- Holds a quadcopter's roof plate 30 mm above its floor plate.
- An M3 screw enters from each end: up to 7 mm deep from below and 4 mm from above.
- The lower screw also helps to clamp an arm root and can pull with about 250 N. The end then presses on laminate.
- Soft plastic sleeves with a 6.05 mm bore slide over some of the posts.
- Low mass counts, since there are eight to a craft. That makes 24,000 a year.
- Outdoor use, and visible from the side.

A round post with a thread in each end is a bar-lathe part, and at 24,000 a year it should need no second machine beyond tapping the far end. I turn it from 6 mm bright aluminium bar, which already fits the sleeves, and anodise it.

Each end is tapped M3 for 8 mm, more than the longest screw needs, and drilled to 10.5 mm so that the tap has room. About 7.5 mm of solid metal is left in the middle.

The end face, 5.4 mm across inside its chamfer, has 14.9 mm² left round a 3.2 mm screw hole in the laminate. 250 N gives 17 MPa there, which the laminate can take. For 5 mm from each end the post keeps its full 6 mm; between them it tapers to a 5 mm waist, which saves weight and leaves 1 mm of wall round the last of the thread.

The model, in CadQuery:

```python
"""Standoff."""

import math
import cadquery as cq

POST_D, POST_WAIST, POST_L, POST_END = 6, 5, 30, 5
POST_THREAD, POST_DRILLED = 8, 10.5
M3 = 3
M3_CORE = 2.5
LEAD_IN = 0.3


def half_section(points):
    """The (radius, z) outline of a round piece, ready to revolve about z."""
    return cq.Workplane("XZ").polyline(points).close()


def drill_point(diameter):
    return diameter / 2 / math.tan(math.radians(59))


end, waist = POST_D / 2, POST_WAIST / 2
half = [(0, POST_DRILLED + drill_point(M3_CORE)), (M3_CORE / 2, POST_DRILLED), (M3_CORE / 2, POST_THREAD), (M3 / 2, POST_THREAD), (M3 / 2, 0),
        (end - LEAD_IN, 0), (end, LEAD_IN), (end, POST_END), (waist, POST_END + 2)]
post = half_section(half + [(r, POST_L - z) for r, z in reversed(half)]).revolve(360, (0, 0, 0), (0, 1, 0))

result = post
```
